A child lays this command tile in a pocket on a toy robot's back, always the same way round, and lifts it out by its sides. From the pocket's centre the right half of its outline runs through (16.3, 9), (22.5, 0), (16.3, -9), (9.3, -9) and (6.3, -5.6) mm; the left half mirrors it, corners are rounded by 1 mm, and the depth is 3.1 mm. A plate 1 mm thick, welded in ultrasonically, closes the tile's underside, its outline 1.75 mm inside the pocket's. On its hidden face is a 0.1 mm code foil, 2.5 mm inside the pocket's outline. At least 5 mm must stand out for the fingers, and the top takes a printed arrow. A hand may press with 110 N. 660,000 are needed a year.

The pocket's notch already decides which way round the tile goes, so the tile copies that outline with 0.45 mm of play a side. The fingers take the sides, which end below the raised scales: with a body 8 mm high they would stand out only 8 - 3.1 = 4.9 mm, 0.1 mm too little. The body is therefore 8.2 mm high and its sides stand out 5.1 mm, which leaves 0.1 mm for the moulding's tolerance. Its top is raised by up to 0.8 mm, to 5.9 mm above the pocket at the middle scale.

A solid block of that height would sink and cool slowly, which counts at 660,000 a year. I mould it in ABS and core it from both long sides with slides, down to a 1.2 mm web in the middle. Top and bottom skins are 1.1 mm. The web carries 110 N at under 3 MPa, and the hollows give the fingers a grip.

The underside has a recess 1 mm deep for the plate, with 0.1 mm of clearance round it. A further 0.1 mm takes the foil, so the plate closes flush. The weld needs a ridge that melts, as on a plain ledge the plate would hold poorly: the ledge round the foil has one 0.25 mm high, 0.4 mm wide at its foot and 0.05 mm at its tip, in the middle of the 0.65 mm on which the plate lies. Its corners are sharp, and at that width they too stay on the ledge. It melts to 0.06 mm3 per mm of its length, and the gap round the plate has room for 0.1 mm3.

The top has five raised scales. The middle one is the largest and highest, and takes the arrow.

The part in CadQuery (millimetres):

```python
"""Arrow tile. Forward, backward, left or right, as printed on the middle one of five scales."""

import math
import cadquery as cq

SIDES = (-1, 1)  # the long sides, front and rear; the robot's head points to +y
RIB = 1.2
PIN_DRAFT = 0.6
GAP = 0.1  # clearance round the foil; also taken off both ends of each cell
ROOT = 0.5
POCKET_ROUND = 1
POCKET_LINE = [(16.3, 9), (22.5, 0), (16.3, -9), (9.3, -9), (6.3, -5.6)]  # right half
TILE_PLAY, TILE_H, TILE_STEP, TILE_RIM, TILE_SKIN, PLATE_T, TILE_CELLS = 0.45, 8.2, 0.4, 1.2, 1.1, 1, [(-19.4, -11), (-10, 10), (11, 19.4)]
FOIL = 0.1
FOIL_INSET = 2.5
RIDGE_H, RIDGE_W, RIDGE_TIP = 0.25, 0.4, 0.05  # the ridge that melts in the weld: height, width at its foot and at its tip


def tan(degrees):
    return math.tan(math.radians(degrees))


def block(x0, x1, z0, z1, y0, y1):
    """A block that has its size at y0 and widens toward y1."""
    width, height = abs(x1 - x0), abs(z1 - z0)
    growth = 2 * abs(y1 - y0) * tan(PIN_DRAFT)
    return (
        cq.Workplane("XZ", origin=((x0 + x1) / 2, y0, (z0 + z1) / 2))
        .rect(width, height)
        .workplane(offset=y0 - y1)
        .rect(width + growth, height + growth)
        .loft(ruled=True)
    )


def rounded(shape, radius, mouth):
    """The shape with all its edges rounded, but for those of its end at y = mouth."""
    return shape.edges().filter(lambda e: abs(e.Center().y - mouth) > 0.01).fillet(radius)


def whole(half):
    """Corners of a right half and their mirror images."""
    return [*half, *((-x, y) for x, y in half[::-1])]


def pocket_corners(by=0):
    """The corners of a pocket whose sides are moved outward by so much."""
    p = [cq.Vector(x, y, 0) for x, y in whole(POCKET_LINE)[::-1]]
    normals = [(b - a).normalized().cross(cq.Vector(0, 0, 1)) for a, b in zip(p, p[1:] + p[:1])]
    moved = [corner + (m + n) * (by / (1 + m.dot(n))) for corner, m, n in zip(p, normals[-1:] + normals, normals)]
    return [(corner.x, corner.y) for corner in moved]


def pocket(by, height):
    """The room of a pocket, from z = 0 up."""
    return cq.Workplane().polyline(pocket_corners(by)).close().extrude(height).edges("|Z").fillet(POCKET_ROUND)


def weld_ridge():
    """It hangs from the ledge round the foil, and melts as the plate is welded in."""
    line = -(TILE_PLAY + TILE_RIM + FOIL_INSET) / 2  # midway between the plate's edge and the room for the foil
    outer, inner = (
        cq.Workplane(origin=(0, 0, PLATE_T - RIDGE_H))
        .polyline(pocket_corners(line + way * RIDGE_TIP / 2))
        .close()
        .workplane(offset=RIDGE_H)
        .polyline(pocket_corners(line + way * RIDGE_W / 2))
        .close()
        .loft(ruled=True)
        for way in (1, -1)  # its outer flank, then its inner one
    )
    return outer.cut(inner)


def tile_core(x0, x1, way):
    """One cell of a tile's side; the outer ones widen, which leaves the end posts blunt."""
    mouth, side = way * 10, math.copysign(1, x0 + x1)
    core = block(x0 + GAP, x1 - GAP, 0, TILE_H, way * RIB / 2, mouth)
    if x0 + x1:
        core = core.union(block(side * 18, side * 24, 0, TILE_H, way * 2, mouth))
    core = core.intersect(block(-25, 25, PLATE_T + FOIL + TILE_SKIN, TILE_H - TILE_SKIN, way * RIB / 2, mouth))
    return rounded(core, ROOT, mouth)


def tile(steps):
    """Cored from both long sides to a web; steps are the raised faces on its top."""
    piece = pocket(-TILE_PLAY, TILE_H)
    for step in steps:
        piece = piece.union(step)
    piece = piece.cut(pocket(-TILE_PLAY - TILE_RIM, PLATE_T))
    # room for the stub of the plate's gate
    stub = cq.Workplane(origin=(0, POCKET_LINE[0][1] - TILE_PLAY - TILE_RIM, 0)).rect(4, 0.9).extrude(PLATE_T)
    piece = piece.cut(stub)
    piece = piece.cut(pocket(GAP - FOIL_INSET, PLATE_T + FOIL))  # room for the foil
    piece = piece.union(weld_ridge())
    for way in SIDES:
        for x0, x1 in TILE_CELLS:
            piece = piece.cut(tile_core(x0, x1, way))
    return piece


top = cq.Workplane(origin=(0, 0, TILE_H))
middle = top.polyline(whole([(8, 7.8), (12.7, 1.4), (8.3, -4.4)])).close().extrude(2 * TILE_STEP)
ends = (
    cq.Workplane(origin=(0, 0, TILE_H))
    .polyline([(21, 0), (16.7, 6.3), (13.8, 1.5), (18.4, -3.8)])
    .close()
    .polyline([(13.1, 0.7), (9, -5), (10.3, -7.7), (15.7, -7.7), (17.8, -4.7)])
    .close()
    .extrude(TILE_STEP)
    .mirror("YZ", union=True)
)

result = tile([middle, ends])
```
